In a torque-measuring screwdriver this part joins the gearhead to a sensing ring, and carries the bearing that supports the gearhead while it twists slightly. Measured forward from the gearhead's face: a 6.97 mm boss stands 1 mm high, and three M1.6 holes, 4 mm deep, lie on a 13.2 mm circle, one of them at the top. The support bearing, 10 x 15 x 4, occupies 5 to 9 mm. The sensing ring follows from 9 mm, with a 10 mm socket 6.4 mm deep and two opposed M2 set screws, one at each side, 3.8 mm from its rear. A 6.4 mm coupling turns through the middle at 1,000 rpm. The surrounding bore is 17 mm to 4 mm ahead of the face, then 15 mm; only the bearing and the sensing ring's front end, which is fixed there, may touch it. Peak torque is 75 mN m. Yearly need: 300.

Everything here must share one axis, so journal, bearing shoulder and pilot bore are turned in one chucking. 7075 aluminium is strong enough for the thin walls and adds little weight to the suspended drive.

The 7 mm bore centres on the gearhead's boss and continues right through, leaving 0.3 mm round the coupling. The 16.2 mm flange clears the 17 mm bore by 0.4 mm. It is 2 mm thick, so M1.6 x 5 screws enter the gearhead by 3 mm. At peak torque each carries only 75 / (3 x 6.6) = 3.8 N.

An 11.4 mm shoulder stops the bearing's inner ring at 5 mm. The screw heads would foul that shoulder, so three 3.1 mm scallops make room for them. The 9.99 mm journal runs on through the bearing into the sensing ring. Two flats near its end, 4.7 mm from the axis, give the set screws a positive hold and leave 1.2 mm of wall.

CAD program (FreeCAD, mm):

```python
"""Reaction hub."""

import math
import FreeCAD as App
import Part
from FreeCAD import Vector

CLOSE_SLIP = 0.01  # comes off the journal, which takes the bearing and the sensing ring
MAIN_BORE = 15  # H7: the surrounding bore, which centres the support bearing and the sensing ring's front end
EDGE_BREAK = 0.3
BOSS_D = 7
FACE_CLEAR = 1.7
FACE_CIRCLE = 13.2
FACE_SCREWS = 3
SUPPORT_BEARING = (10, MAIN_BORE, 4)  # 6700 ZZ
HUB_D, HUB_FLANGE, HUB_SHOULDER_D, HUB_SHOULDER, HUB_L = 16.2, 2, 11.4, 5, 15
HUB_SCALLOP, HUB_FLAT, HUB_FLAT_L = 3.1, 4.7, 4.5


def stepped(steps, edge, inside=False, start=0):
    """The (diameter, z) corners of a stepped shaft or bore, with its outer edges chamfered."""
    way, points = (1 if inside else -1), []
    for k, (d, end) in enumerate(steps):
        rises = [way * (steps[n][0] - d) / 2 if 0 <= n < len(steps) else math.inf for n in (k - 1, k + 1)]
        rear, front = (min(edge, rise / 2) if rise > 0.15 else 0 for rise in rises)
        points += [(d + 2 * way * rear, start), (d, start + rear)] if rear else [(d, start)]
        points += [(d, end - front), (d + 2 * way * front, end)] if front else [(d, end)]
        start = end
    return points


def half_section(outside, inside):
    """The face that is revolved about z."""
    points = [Vector(d / 2, 0, z) for d, z in outside + inside[::-1]]
    return Part.Face(Part.makePolygon(points + points[:1]))


HUB_OUTSIDE = [(HUB_D, HUB_FLANGE), (HUB_SHOULDER_D, HUB_SHOULDER), (SUPPORT_BEARING[0] - CLOSE_SLIP, HUB_L)]
HUB_INSIDE = [(BOSS_D, HUB_L)]

section = half_section(stepped(HUB_OUTSIDE, EDGE_BREAK), stepped(HUB_INSIDE, EDGE_BREAK, inside=True))
hub = section.revolve(Vector(0, 0, 0), Vector(0, 0, 1), 360)

for k in range(FACE_SCREWS):
    angle = math.radians(90 + k * 360 / FACE_SCREWS)
    x, y = FACE_CIRCLE / 2 * math.cos(angle), FACE_CIRCLE / 2 * math.sin(angle)
    hub = hub.cut(Part.makeCylinder(FACE_CLEAR / 2, HUB_L + 2, Vector(x, y, -1)))
    # room for the screw heads
    hub = hub.cut(Part.makeCylinder(HUB_SCALLOP / 2, HUB_SHOULDER, Vector(x, y, HUB_FLANGE)))

# flats for the sensing ring's set screws
for x in (-HUB_FLAT - 1, HUB_FLAT):
    hub = hub.cut(Part.makeBox(1, HUB_D, 2 * HUB_FLAT_L, Vector(x, -HUB_D / 2, HUB_L - HUB_FLAT_L)))

result = hub.removeSplitter()
Part.show(result)
```
